In a small screwdriver spindle, motor and ring gear hang on this part, and four 350 ohm foil gauges (6 × 4 mm) on it measure their reaction: 0.89 N m at full load, for at least 0.5 mV/V, and up to 4 N m in a jam. Measure from the wall it is bolted to. In front, the wall has an 11 mm pilot bore, free to a depth of 3.5 mm, four M2.5 screws at 8 mm radius, the first 45° from a loose 2 mm pin at 0° and 10.25 mm. The ring gear begins at 57.5 mm, with a 20 mm bore 7.5 mm deep and three radial M2 screws 3 mm in, at 0°, 110° and 250°. Two 6 × 10 × 3 mm bearings sit side by side from 57 mm. A 4 mm hexagon shaft runs through the middle and carries an 8 mm coupling from 43 to 54 mm, which must not slip out forward. The housing bore is 24.5 mm. A bearing steadies the motor end. 200 a year.

The gauges need strain, so a material of low stiffness and high strength is best. Steel of the same size would give a third of the signal. I turn it from 7075.

The measuring tube is 10 mm outside and 9.2 mm inside. At 0.89 N m its shear stress is 890 / 55.7 = 16 MPa, which gives 300 microstrain at 45° and about 0.6 mV/V. It yields near 16 N m, four times the jam, so it needs no overload stop. The thin wall is the last cut on the lathe.

Behind the tube the outside grows to 12.5 mm, so that twist gathers under the gauges. The 24 mm front flange is 6 mm thick for the M2.5 threads. At the rear, a 19.98 mm spigot fits the ring gear, and a 9.99 mm seat inside it grips the bearings. Both are cut in one chucking, so ring gear and carrier share an axis. A land in the bore, 5.5 mm wide, passes the hexagon and stops the coupling.

CAD program (FreeCAD, mm):

```python
"""Transducer. z runs to the rear from the pilot's front end; the wall's face, from which the brief measures, is at z = 3."""

import math
import FreeCAD as App
import Part
from FreeCAD import Vector


def C(size):
    """A chamfer on a corner of a turned outline."""
    return "chamfer", size


def R(size):
    """A radius on a corner of a turned outline."""
    return "fillet", size


PRESS = 0.01
PUSH = 0.02
SLIP = 0.03
LEAD_IN = 0.3
BEARING_D = 10
PILOT_D = 11
PILOT_L = 3
FLANGE_SCREW_R = 8
FLANGE_SCREWS = [(FLANGE_SCREW_R * math.cos(math.radians(a)), FLANGE_SCREW_R * math.sin(math.radians(a))) for a in (45, 135, 225, 315)]
CLOCK_PIN = (10.25, 0)
CLOCK_PIN_OUT = 3
CLOCK_HOLE_DEPTH, CLOCK_CLEAR = CLOCK_PIN_OUT + 1, 2.2  # the pin is loose in this hole, which is blind so that it cannot work out to the rear
SUPPORT_BORE = 20
RING_BORE = SUPPORT_BORE
RING_SPIGOT_L = 6
RING_SPIGOT_D = RING_BORE - PUSH
RING_SCREW_ANGLES = [0, 110, 250]  # uneven: each joint goes together one way only
RING_SCREW_THREAD = 3.2
FLANGE_D, FLANGE_T = 24, 6
TRANSDUCER_L = 66.5
TUBE_D, TUBE_BORE, TUBE_TO, HUB_D = 10, 9.2, 27, 12.5
REAR_FLANGE = (TRANSDUCER_L - RING_SPIGOT_L - 3, TRANSDUCER_L - RING_SPIGOT_L)
KEEPER_D, KEEPER = 5.5, (40, 45)  # this land in the bore keeps the drive shaft in, by its coupling
CARRIER_SEAT_D, CARRIER_SEAT_L = BEARING_D - PRESS, 6.5  # N7
TRANSDUCER_OUTSIDE = [(PILOT_D - SLIP, 0, C(0.5)), (PILOT_D - SLIP, PILOT_L), (FLANGE_D, PILOT_L, C(LEAD_IN)), (FLANGE_D, PILOT_L + FLANGE_T, C(LEAD_IN)),
                      (TUBE_D, PILOT_L + FLANGE_T, R(1.5)), (TUBE_D, TUBE_TO, R(3)), (HUB_D, TUBE_TO + 2), (HUB_D, REAR_FLANGE[0], R(1.5)),
                      (FLANGE_D, REAR_FLANGE[0], C(LEAD_IN)), (FLANGE_D, REAR_FLANGE[1], C(LEAD_IN)), (RING_SPIGOT_D, REAR_FLANGE[1]), (RING_SPIGOT_D, TRANSDUCER_L, C(0.4))]
TRANSDUCER_INSIDE = [(TUBE_BORE, 0, C(0.1)), (TUBE_BORE, KEEPER[0] - 0.3 * (TUBE_BORE - KEEPER_D)), (KEEPER_D, KEEPER[0]), (KEEPER_D, KEEPER[1]), (TUBE_BORE, KEEPER[1]),
                     (TUBE_BORE, TRANSDUCER_L - CARRIER_SEAT_L), (CARRIER_SEAT_D, TRANSDUCER_L - CARRIER_SEAT_L), (CARRIER_SEAT_D, TRANSDUCER_L, C(LEAD_IN))]
RING_L = 31.5
RING_SCREWS_Z = (RING_SPIGOT_L / 2, RING_L - RING_SPIGOT_L / 2)


def turned(outside, inside):
    """A piece revolved about z from its half section. Both outlines are (diameter, z) from front to rear; a corner may carry C() or R()."""
    corners = [*outside, *reversed(inside)]
    points = [Vector(corner[0] / 2, 0, corner[1]) for corner in corners]
    bends = []  # the points that the outline passes at each corner
    for i, corner in enumerate(corners):
        at = points[i]
        if len(corner) < 3:
            bends.append([at])
            continue
        kind, size = corner[2]
        back = (points[i - 1] - at).normalize()
        onward = (points[(i + 1) % len(points)] - at).normalize()
        if kind == "chamfer":
            bends.append([at + back * size, at + onward * size])
        else:
            half = back.getAngle(onward) / 2
            trim = size / math.tan(half)
            middle = at + (back + onward).normalize() * (size / math.sin(half) - size)
            bends.append([at + back * trim, middle, at + onward * trim])
    edges = []
    for i, bend in enumerate(bends):
        edges.append(Part.LineSegment(bends[i - 1][-1], bend[0]).toShape())
        if len(bend) == 2:
            edges.append(Part.LineSegment(*bend).toShape())
        elif len(bend) == 3:
            edges.append(Part.Arc(*bend).toShape())
    section = Part.Face(Part.Wire(edges))
    return section.revolve(Vector(0, 0, 0), Vector(0, 0, 1), 360)


def bored(d, depth, mouth):
    """A hole that goes along z, with a lead-in at its mouth and a drill's point at its end."""
    return turned([(d + 2 * mouth, 0), (d, mouth), (d, depth)], [(0, 0), (0, depth + 0.3 * d)])


def polar(r, angle):
    return r * math.cos(angle), r * math.sin(angle)


tube = turned(TRANSDUCER_OUTSIDE, TRANSDUCER_INSIDE)

holes = [Part.makeCylinder(2.5 / 2, FLANGE_T, Vector(x, y, PILOT_L)) for x, y in FLANGE_SCREWS]
holes.append(bored(CLOCK_CLEAR, CLOCK_HOLE_DEPTH, LEAD_IN).translated(Vector(*CLOCK_PIN, PILOT_L)))
for angle in RING_SCREW_ANGLES:
    way = Vector(*polar(1, math.radians(angle)), 0)
    bottom = way * (RING_SPIGOT_D / 2 - RING_SCREW_THREAD) + Vector(0, 0, REAR_FLANGE[1] + RING_SCREWS_Z[0])
    holes.append(Part.makeCylinder(2 / 2, RING_SCREW_THREAD + 1, bottom, way))

result = tube.cut(holes)
Part.show(result)
```
